One strip per pole senses overload in a 250 A three-pole breaker: warmed by a brass heater, it bends and pushes the trip bar through an M3 calibration screw that it carries, and 300,000 are needed a year. It lies on the heater's face, 14 mm wide, held by 2 mm rivets at 0 and 4.5 mm; the heater ends at 25 mm, the screw sits at 46 mm, and at the lower rivet a 5 mm armature spring stands on the strip, between moving ears 14.8 mm apart. The screw must cross a 0.7 mm gap and push 1.8 mm further at 1.3 times rated current but not at 1.05 times, when the strip is an estimated 112 K and 75 K warmer than when set.

The temperature rises are given, so free length and thickness set the travel. From the upper rivet to the screw is 41.5 mm. With 1 mm strip that curls 20.8 millionths a kelvin, the screw moves 0.0000208 x 41.5² / 1 = 0.036 mm/K: about 4.0 mm at 112 K and 2.7 mm at 75 K.

The trip needs 2.5 mm plus what the strip yields as it pushes. That yield decides whether it holds at 1.05 times, so this margin must be calibrated and tested.

The strip is 12 mm wide along the heater, for contact, and clears the ears by 1.4 mm a side. Beyond the heater it tapers toward the screw, where bending is least. It runs 4 mm past the lower rivet, so the whole spring stands on it.

A 1 mm sheet holds only two turns of M3 thread. The die draws a 1 mm collar, which doubles that without a welded nut. Piercing, drawing, tapping and blanking all happen in the stamping tool.

The part in CadQuery (millimetres):

```python
"""Bimetal, in the breaker's axes: the lower rivet is at z = 15, the heater's face at y = -49.5."""

import cadquery as cq

HEATER_Y = -52
HEATER_T = 2.5
HEATER_Z = (3.3, 40)
BIMETAL_Y, BIMETAL_T, RIVET_ZS, ADJUSTER_Z = HEATER_Y + HEATER_T, 1, (15, 19.5), 61
RIVET_HOLE = 2.1


def symmetric(half):
    return half + [(-x, *rest) for x, *rest in reversed(half) if x]


bimetal = (
    cq.Workplane("XZ", origin=(0, BIMETAL_Y, 0))
    .polyline(symmetric([(6, RIVET_ZS[0] - 4), (6, HEATER_Z[1]), (4.5, ADJUSTER_Z + 4.5)]))
    .close()
    .extrude(-BIMETAL_T)
    .edges("|Y")
    .fillet(1)
    # drawn collar, tapped M3
    .pushPoints([(0, ADJUSTER_Z)])
    .circle(2)
    .extrude(-BIMETAL_T - 1)
    .pushPoints([(0, ADJUSTER_Z)])
    .hole(3)
    .pushPoints([(0, z) for z in RIVET_ZS])
    .hole(RIVET_HOLE)
)

result = bimetal
```
